Each slat end of a folding table has a nylon cap with open pockets for the hinge links. Your part shuts those pockets, keeps the links in and gives them something to turn on. We need 500,000 a year.

Datum: the middle of the cap's outer face, which is 55 x 10 mm with 1.5 mm corners. The pockets are 2.3 mm deep. Below them is a 2.2 mm floor with 3.8 mm holes at 21 mm either side of the datum. Behind the floor there is a free space 6.1 mm high, reachable until the cap goes into its slat. The links are 1.8 mm thick, with eyes 3.8 mm wide that lie over those holes.

The links are tugged when the top is unfolded, and the part must never work loose. Its outside is bare to knocks, rain and hands, and may stand out 3 mm at most.

The links' pins and the cover can be one PA6 moulding, which saves loose pins in a part needed by the half million.

The cover is a 2 mm plate with the cap's outline and a broken outer edge. Two 3.6 mm pins, 42 mm apart, run through the links' eyes and the cap's floor. They are hollow, with a 2 mm bore, so that the visible face does not sink over them.

I fix them by hot staking before the cap goes into its slat. The heads are 5.4 mm across behind 3.8 mm holes, a hold of 0.8 mm all round that depends on no press fit. They fit the 6.1 mm space and stay clear of the links.

At its thinnest a pin has 6.3 mm² of section, so it yields at about 6.3 x 45 MPa = 280 N of pull along its length. The links tug across it, though, and in shear it yields at about 6.3 x 0.58 x 45 MPa = 160 N. Draft of 0.5 degrees lets the pins leave the mould.

The part in FreeCAD (millimetres):

```python
"""Cap cover. As set: each pin ends in a staked head."""

import math

import FreeCAD as App
import Part
from FreeCAD import Vector

SLAT_W, SLAT_H, SLAT_R = 55, 10, 1.5
FLOOR_T = 2.2
POCKET_T = 2.3
COVER_T = 2
PIN_INSET = 6.5
DRAFT = 0.5
EDGE_BREAK = 0.3
PIN_D = 3.6
PIN_BORE = 2
STAKE_D = 5.4
STAKE_H = 1.8
STAKE_R = 1
PLUG_T = FLOOR_T + POCKET_T
PIN_PITCH = SLAT_W - 2 * PIN_INSET

UP = Vector(0, 0, 1)
DOWN = Vector(0, 0, -1)
slope = math.tan(math.radians(DRAFT))
pin_points = [(-PIN_PITCH / 2, 0), (PIN_PITCH / 2, 0)]

# drafted slat: two crossing trapezoid bars with a quarter cone in each corner
x, y = SLAT_W / 2, SLAT_H / 2
cx, cy = x - SLAT_R, y - SLAT_R
inset = COVER_T * slope
long_bar = Part.Face(Part.makePolygon([
    Vector(-x, -cy, 0),
    Vector(x, -cy, 0),
    Vector(x - inset, -cy, COVER_T),
    Vector(-x + inset, -cy, COVER_T),
    Vector(-x, -cy, 0),
])).extrude(Vector(0, 2 * cy, 0))
cross_bar = Part.Face(Part.makePolygon([
    Vector(-cx, -y, 0),
    Vector(-cx, y, 0),
    Vector(-cx, y - inset, COVER_T),
    Vector(-cx, -y + inset, COVER_T),
    Vector(-cx, -y, 0),
])).extrude(Vector(2 * cx, 0, 0))
corner = Part.makeCone(SLAT_R, SLAT_R - inset, COVER_T, Vector(0, 0, 0), UP, 90)
corners = [
    corner.rotated(Vector(0, 0, 0), UP, angle).translated(Vector(px, py, 0))
    for px, py, angle in [(cx, cy, 0), (-cx, cy, 90), (-cx, -cy, 180), (cx, -cy, 270)]
]
cover = long_bar.multiFuse([cross_bar] + corners).removeSplitter()
top = max(cover.Faces, key=lambda f: f.CenterOfMass.z)
cover = cover.makeChamfer(EDGE_BREAK, top.Edges)

# hollow pins that carry the links and pass through the cap's floor
pins = [
    Part.makeCone(PIN_D / 2, PIN_D / 2 - PLUG_T * slope, PLUG_T, Vector(px, py, 0), DOWN)
    for px, py in pin_points
]
cover = cover.multiFuse(pins).removeSplitter()
# the pin roots are the widest arcs on the part
roots = [
    e for e in cover.Edges
    if isinstance(e.Curve, Part.Circle) and abs(e.Curve.Radius - PIN_D / 2) < 1e-4
]
cover = cover.makeFillet(EDGE_BREAK, roots)

# a hot tip with a pilot reaches into the space behind the cap's floor and forms the pins' heads there
stakes = [
    Part.makeCylinder(STAKE_D / 2, STAKE_H, Vector(px, py, -PLUG_T), DOWN)
    for px, py in pin_points
]
cover = cover.multiFuse(stakes).removeSplitter()
rims = [
    e for f in cover.Faces
    if abs(f.CenterOfMass.z + PLUG_T + STAKE_H) < 1e-4
    for e in f.Edges
]
cover = cover.makeFillet(STAKE_R, rims)

bore_depth = PLUG_T + STAKE_H
bores = [
    Part.makeCone(PIN_BORE / 2, PIN_BORE / 2 + bore_depth * slope, bore_depth, Vector(px, py, 0), DOWN)
    for px, py in pin_points
]
result = cover.cut(bores)
Part.show(result)
```
